A lift-chain pulley on a pallet stacker turns on a fixed 20 mm pin between two steel cheeks that are 38 mm apart. This ring fills the space between the pulley's bearing and a cheek, one on each side. The bearing's inner ring is 30 mm wide and 28.6 mm in outside diameter; its outer ring, which turns, begins at 28.8 mm. The pulley itself is 32 mm wide. The chain runs straight, so side forces are small. Each truck has two pulleys, which makes 480 rings a year.

Bearing and cheeks leave 8 mm, or 4 mm a side. Without rings the pulley could drift those 4 mm, but its flanges have only 3 mm, so they would rub on a cheek. Each ring is 3.7 mm long, which leaves 0.6 mm of play in all for the welded cheeks.

The outside diameter is 27 mm, so the ring bears on the inner ring and stays clear of the turning one. The bore is 20.2 mm, an easy slide over the pin, with a small chamfer at each end.

With hardly any load, zinc-plated S235 is enough. It is turned from bar because 3.7 mm is no sheet gauge and the faces must be parallel.

The model, in build123d:

```python
"""Pulley spacer."""

from functools import cache
from build123d import *

LEAD_IN = 0.5
BEARING_BORE = 20
SPACER_T = 4.8
PULLEY_SPACER_T = 3.7


def outline(points, mode=Mode.ADD):
    """A polygon; a third number rounds that corner."""
    corners = [p[:2] for p in points]
    face = Face(Wire.make_polygon(corners))
    for p in points:
        if len(p) > 2:
            face = face.fillet_2d(p[2], [face.vertices().sort_by_distance(p[:2])[0]])
    add(face if face.normal_at().Z > 0 else -face, mode=mode)


def turned(outside, inside=None, on=Location(), mode=Mode.ADD):
    """A revolve of (diameter, z) points, outside and inside from the bottom up."""
    inside = inside or [(0, outside[0][1]), (0, outside[-1][1])]
    with BuildSketch(Plane.XZ) as half:
        outline([(d / 2, z) for d, z in outside + inside[::-1]])
    add(on * revolve(half.sketch, Axis.Z, mode=Mode.PRIVATE), mode=mode)


def eased(d, z0, z1, c=LEAD_IN):
    """A diameter with a chamfer at both ends; a negative c for a bore."""
    return [(d - 2 * c, z0), (d, z0 + abs(c)), (d, z1 - abs(c)), (d - 2 * c, z1)]


SPACER, PULLEY_SPACER = ((eased(27, 0, t, 0.3), eased(BEARING_BORE + 0.2, 0, t, -0.3)) for t in (SPACER_T, PULLEY_SPACER_T))


def revolved(outside, inside=None):
    with BuildPart() as part:
        turned(outside, inside)
    return part.part


@cache
def make_pulley_spacer():
    return revolved(*PULLEY_SPACER)


result = make_pulley_spacer()
```
